In the camera box under a survey drone, extra instruments have to be carried beside the camera: two packages of 0.6 kg, one on each side, along x. Design what they are bolted to. Datum: the box's centre.

- Four posts come down from the aircraft's rails at (±66.5, ±66), each with an M4 thread in its lower end.
- The camera hangs above the middle and looks straight down. Its lens is 62 across and its front stays 20 above this part; the view opens by up to 35 degrees from upright.
- The box's removable lower shell lies against the underside. It is held by two M4 screws from below at (0, ±64), undone by hand, and needs threads here.
- Inside the shell there is room for 250 x 200.

Landings reach three times weight, so 18 N a package. The packages change from job to job. Outdoor use, 40 a year.

The posts end in one plane and the packages stand on it, so a flat plate is enough: 2 mm 6061-T6, laser cut, deburred and anodised.

It measures 226 x 148. The packages sit outboard of the posts, on four M4 studs at (±92, ±40). In a landing each overhangs by 25.5, so 18 x 25.5 = 460 N mm bends a section about 83 wide: 460 / (83 x 4 / 6) = 8 MPa. The sheet could be thinner for strength, but studs and nuts need its thickness to hold.

Studs are pressed in, so a package needs only nuts from above. Two holes of 5.4 take clinch nuts for the shell's screws.

A window of 108 x 110 clears the camera's view. Two openings of 34 x 56 under the packages save weight and leave strips of 12.5 beside them. The corners are cut off by 32, outside the screws, where the plate carries nothing.

The part in CadQuery (millimetres):

```python
"""Payload tray."""

import cadquery as cq

M4_CLEAR = 4.5
RAIL_X = 77.5
CLAMP_EAR = 11
BOX_POSTS = [(x, y) for x in (CLAMP_EAR - RAIL_X, RAIL_X - CLAMP_EAR) for y in (-66, 66)]
TRAY_SIZE, TRAY_WINDOW, TRAY_CORNER, TRAY_STUDS = (226, 148, 2), (108, 110), 32, [(x, y) for x in (-92, 92) for y in (-40, 40)]
TUB_SCREWS = [(0, y) for y in (-64, 64)]
CLINCH_HOLE = {3: 4.2, 4: 5.4}


window = cq.Workplane("XY").rect(*TRAY_WINDOW).extrude(TRAY_SIZE[2]).edges("|Z").fillet(12)
side_windows = (
    cq.Workplane("XY")
    .rarray(TRAY_SIZE[0] / 2 + TRAY_WINDOW[0] / 2, 1, 2, 1)
    .rect(34, 56)
    .extrude(TRAY_SIZE[2])
    .edges("|Z")
    .fillet(10)
)

tray = (
    cq.Workplane("XY")
    .box(*TRAY_SIZE, centered=(True, True, False))
    .edges("|Z")
    .chamfer(TRAY_CORNER)
    .edges("|Z")
    .fillet(8)
    .cut(window)
    .cut(side_windows)
)
for places, d in ((BOX_POSTS, M4_CLEAR), (TUB_SCREWS, CLINCH_HOLE[4]), (TRAY_STUDS, 4)):
    tray = tray.cut(cq.Workplane("XY").pushPoints(places).circle(d / 2).extrude(TRAY_SIZE[2]))

result = tray
```
